This is the thumb's first bone in a robot hand. It houses the drive that bends the thumb. Datum: base pin centre, z along the thumb, y to its back, x across.

- Base pin: 3 mm, along x, in a carrier 15.4 mm wide.
- Next joint: z 48.5, along x, on bushes 4.5 mm in outer diameter. The next segment's cheeks stand 18 mm apart.
- Gear motor: 12 mm diameter, 35.5 mm long, shaft toward the base. Its 26-tooth gear, module 0.4, drives an equal one on a 3 mm screw.
- Screw: thrust bearing with spring, 8 mm across and 4.2 mm high; bush 6 × 1.3 mm; nut 5 mm. A 4 mm cross pin supports its foot.
- A 1.2 mm link passes on each flank.
- A coupler, 2 mm thick, hangs on a 2 mm pin at y 5.0, z 52.3.
- Nut's rod: 2 mm thick, to a 4 mm lever pin that crosses between the next segment's cheeks, 7 mm from the joint. Fully bent, this pin comes to y −6.0, z 44.9.
- Motor's lead: 1.4 mm, out at the base end through a grommet 3 mm in diameter and 4 mm long, at x 4.3, y 10.2.
- Cover: four M1.6 screws, two in each side, at y −3.5, z 9 and y 6.3, z 27.
- Load: 25 N on the fingertip, 107 mm out; up to 700 N along the screw.
- 200 a year, dry indoor use.

The motor and screw lie side by side, 0.4 × 26 = 10.4 mm apart, and this spacing must hold for the gears. So I mill the segment from one block of 7075 and bore the motor's hole, gear room, bearing seat, bush seat and nut guide all from the base end.

The motor's face sits at z 8.5 and its tail at 44, just short of the next joint. The body is 22 mm wide and 25.5 mm deep. A 15.6 mm gap for the carrier leaves cheeks of 3.2 mm. Toward the next joint it narrows to a tongue of 15.4 mm, and channels in both flanks let the links pass. A slot 5.2 mm wide gives the nut's rod its way out, and a 2.2 mm slot takes the coupler.

A groove along the motor's bore lets the motor go in with its lead attached. The thinnest place is the wall between bearing seat and motor bore, 0.38 mm and only 0.18 mm at the seat's chamfered mouth, which I accept to keep the thumb slim.

The model, in CadQuery:

```python
"""Thumb first segment."""

import math
import cadquery as cq


def polar(radius, degrees):
    return complex(radius * math.cos(math.radians(degrees)), radius * math.sin(math.radians(degrees)))


def bearing_of(place):
    return math.degrees(math.atan2(place.imag, place.real))


PLAY = 0.1
LEAD_IN = 0.2
PIN, AXLE, SHAFT = 2, 3, 4  # light link pins, joint pins, the thumb's cross pin and lever pin
BOND = 0.02
SEAT = {d: d + BOND for d in (PIN, AXLE, SHAFT)}
COARSE = {1.6: 0.35, 2: 0.4}
PRELOAD = 0.02
BEARING_D = 8
BEARING_STACK = 3.5 + 0.5 + 0.2 - PRELOAD  # bearing, spring and the spring's cone
SEAT_PLAY = 0.05  # round a thrust bearing, which centres itself on its balls
SCREW_BUSH_SEAT, SCREW_BUSH_LONG = 6 + SEAT_PLAY, 1.3  # faced at assembly to give the springs their PRELOAD
BUSH_D = 4.5
LINK_THICK = 2
MODULE = 0.4
GEAR_WIDE = 2.5
GEAR_GAP = 0.4
SCREW_FOOT = GEAR_GAP + GEAR_WIDE + 0.2
KEEPER_FLAT = 1  # from the thrust pin's axis
NUT_D = 5
MOTOR_D, MOTOR_LONG = 12, 35.5
SHROUD, DATUM, SHOULDER = 5.4, 8.5, 38.5  # a first segment's underside; its motor's and bearing's face; the foot of its tongue
LEAD_GROOVE, MOTOR_SET_Z = 3.6, 10.4  # along the motor's bore, so that the motor goes in and out with lead and plug on; its set screw
GROMMET_D, GROMMET_OFF, GROMMET_SEAT = 3, 0.05, 6.5

LENGTH, SPAN, REST = 48.5, 56, -15
MOTOR_Y, TEETH, KEEPER_Y, GROOVE = 4, 26, -6.4, 55
LEVER, LUG = polar(7, 170), polar(6.3, 37)
HALF, HUB_R, LUG_R, SLOPE = 7.7, 4.5, 2.3, 33
COLLAR, COLLAR_TOP = (22, -13, 12.5, 6), 33  # wide, front, back, corner radius
BARREL = (15.4, -13, 12.5, 5)

SCREW_Y = MOTOR_Y - MODULE * TEETH
KEEPER_AT = complex(KEEPER_Y, DATUM - SCREW_FOOT - KEEPER_FLAT)
GROOVE_AT = MOTOR_Y * 1j + polar(MOTOR_D / 2 - PLAY, GROOVE)
GROMMET_AT = MOTOR_Y * 1j + polar((MOTOR_D + GROMMET_D) / 2 + GROMMET_OFF, GROOVE)
HUB = 4.1
END_WALL = 1.2
ROD_SLOT = 5.2
LINK_CHANNEL = [(HUB - 0.1, -5), (15, -5), (15, 9), (7.8, 11), (-0.3, SHOULDER), (-6.8, SHOULDER), (-5.2, 26), (-2.6, 14), (2.9, 0)]  # for a side link
COVER_SCREWS = [(place, side * COLLAR[0] / 2) for place in (-3.5 + 9j, 6.3 + 27j) for side in (1, -1)]  # in the sides: place, and the seat's x
X, Y, Z = cq.Vector(1, 0, 0), cq.Vector(0, 1, 0), cq.Vector(0, 0, 1)


def yz(place, x=0):
    return (x, place.real, place.imag)


def xy(place, z=0):
    return (place.real, place.imag, z)


def outline(*discs):
    """A closed wire on YZ: a belt round the discs."""
    discs = [(complex(c), r) for c, r in discs]
    runs = []
    for (a, ra), (b, rb) in zip(discs, discs[1:] + discs[:1]):
        turn = math.degrees(math.acos(round((ra - rb) / abs(b - a), 12)))
        out = (b - a) / abs(b - a) * polar(1, -turn)
        runs.append((a + ra * out, b + rb * out))
    first = runs[-1][1]
    belt = cq.Workplane("YZ").moveTo(first.real, first.imag)
    for (centre, r), (_, start), (end, onward) in zip(discs, runs[-1:] + runs, runs):
        if r and abs(end - start) > 1e-6:
            sweep = bearing_of((end - centre) / (start - centre)) % math.copysign(360, r)
            middle = centre + (start - centre) * polar(1, sweep / 2)
            belt = belt.threePointArc((middle.real, middle.imag), (end.real, end.imag))
        if abs(onward - end) > 1e-6:
            belt = belt.lineTo(onward.real, onward.imag)
    return belt.close()


def block(x0, x1, y0, y1, z0, z1):
    return cq.Workplane("XY").box(x1 - x0, y1 - y0, z1 - z0, centered=False).translate((x0, y0, z0))


def rounded_block(section, z0, z1):
    wide, front, back, r = section
    return block(-wide / 2, wide / 2, front, back, z0, z1).edges("|Z").fillet(r)


def drill(kind, at, way, d, deep):
    """The cutter of a tapped, reamed or flat-bottomed hole."""
    point = math.tan(math.radians(20)) / 2
    if kind == "tap":
        core, end = d - COARSE[d], deep + 2 * COARSE[d]
        steps = [(d, -0.5), (d, deep), (core, deep), (core, end), (0, end + core * point)]
    elif kind == "ream":
        steps = [(d + 2 * LEAD_IN, -0.5), (d + 2 * LEAD_IN, 0), (d, LEAD_IN), (d, deep + 0.5), (0, deep + 0.5 + d * point)]
    elif kind == "seat":
        steps = [(d + 2 * LEAD_IN, -0.5), (d + 2 * LEAD_IN, 0), (d, LEAD_IN), (d, deep), (0, deep)]
    else:
        steps = [(d, -0.5), (d, deep), (0, deep)]
    cutter = (
        cq.Workplane("XZ")
        .polyline([(0, -0.5)] + [(size / 2, z) for size, z in steps])
        .close()
        .revolve(360, (0, 0, 0), (0, 1, 0))
    )
    return cq.Workplane(obj=cutter.val().moved(cq.Plane(origin=at, normal=way).location))


joint, end = LENGTH * 1j, DATUM + MOTOR_LONG
wide, front, back, _ = COLLAR
top = LENGTH + 9
neck = complex(-HUB_R - 1.5, SHOULDER + 2.4)

profile = outline(
    (complex(front, SHROUD), 0), (0, HUB), (complex(HUB, SHROUD), 0), (complex(back + 1, SHROUD), 0),
    (complex(back + 1, end - 2.5), 0), (complex(back - 1.5, end + END_WALL), 0),
    (joint + LUG, LUG_R), (joint, HUB_R), (neck, -2),
    (complex(front, SLOPE), 0), (complex(front - 1, SLOPE - 2), 0), (complex(front - 1, SHROUD + 1), 0),
).extrude(wide, both=True)

segment = (
    rounded_block(COLLAR, -HUB, COLLAR_TOP)
    .union(rounded_block(BARREL, COLLAR_TOP, LENGTH + 8))
    .intersect(profile)
)

# for the lever's pin, which homes on it
lever = joint + LEVER * polar(1, REST + SPAN)
segment = segment.cut(
    cq.Workplane("YZ").center(lever.real, lever.imag).circle(SHAFT / 2 + 0.3).extrude(wide, both=True)
)

segment = segment.cut(block(-HALF - PLAY, HALF + PLAY, -20, 20, -HUB, SHROUD))  # fork

for side in (1, -1):
    flank = block(HALF, wide, -15, 15, SHOULDER - 0.6, top) if side == 1 else block(-wide, -HALF, -15, 15, SHOULDER - 0.6, top)
    segment = segment.cut(flank)  # the tongue's flank
    channel = (
        cq.Workplane("YZ", origin=(side * HALF, 0, 0))
        .polyline(LINK_CHANNEL)
        .close()
        .extrude(side * (wide - HALF))
    )
    segment = segment.cut(channel)

# for the push rod, in front of the motor and over it
for y, floor in ((MOTOR_Y - MOTOR_D / 2 - 0.6, SHOULDER), (1.3, end)):
    slot = block(-ROD_SLOT / 2, ROD_SLOT / 2, -20, y, floor + END_WALL, top)
    segment = segment.cut(slot.edges("|Z and >Y").fillet(1.6))
segment = segment.cut(block(-LINK_THICK / 2 - PLAY, LINK_THICK / 2 + PLAY, 0, 20, LENGTH + 0.3, top))

stack = BEARING_STACK + SCREW_BUSH_LONG
holes = [
    ("flat", xy(GROOVE_AT, SHROUD), Z, LEAD_GROOVE, end - SHROUD),
    ("flat", xy(GROMMET_AT, SHROUD), Z, GROMMET_D, GROMMET_SEAT),
    ("seat", (0, MOTOR_Y, SHROUD), Z, MOTOR_D, end - SHROUD),
    ("tap", (0, back, MOTOR_SET_Z), -Y, 2, back - MOTOR_Y - MOTOR_D / 2 + 0.9),
    ("flat", (0, SCREW_Y, SHROUD), Z, round(MODULE * (TEETH + 2) + 0.4, 1), DATUM - SHROUD),
    ("seat", (0, SCREW_Y, DATUM), Z, BEARING_D + SEAT_PLAY, BEARING_STACK),
    ("seat", (0, SCREW_Y, DATUM), Z, SCREW_BUSH_SEAT, stack),
    ("ream", (0, SCREW_Y, DATUM + stack), Z, NUT_D, SHOULDER + 1 - DATUM - stack),
    ("ream", (wide / 2, 0, 0), -X, SEAT[AXLE], wide),
    ("ream", yz(KEEPER_AT, wide / 2), -X, SEAT[SHAFT], wide),
    ("ream", yz(joint, HALF), -X, BUSH_D, 2 * HALF),
    ("ream", yz(joint + LUG, HALF), -X, SEAT[PIN], 2 * HALF),
]
holes += [("tap", yz(c, x), X * -math.copysign(1, x), 1.6, 3.1) for c, x in COVER_SCREWS]
for hole in holes:
    segment = segment.cut(drill(*hole))

result = segment
```
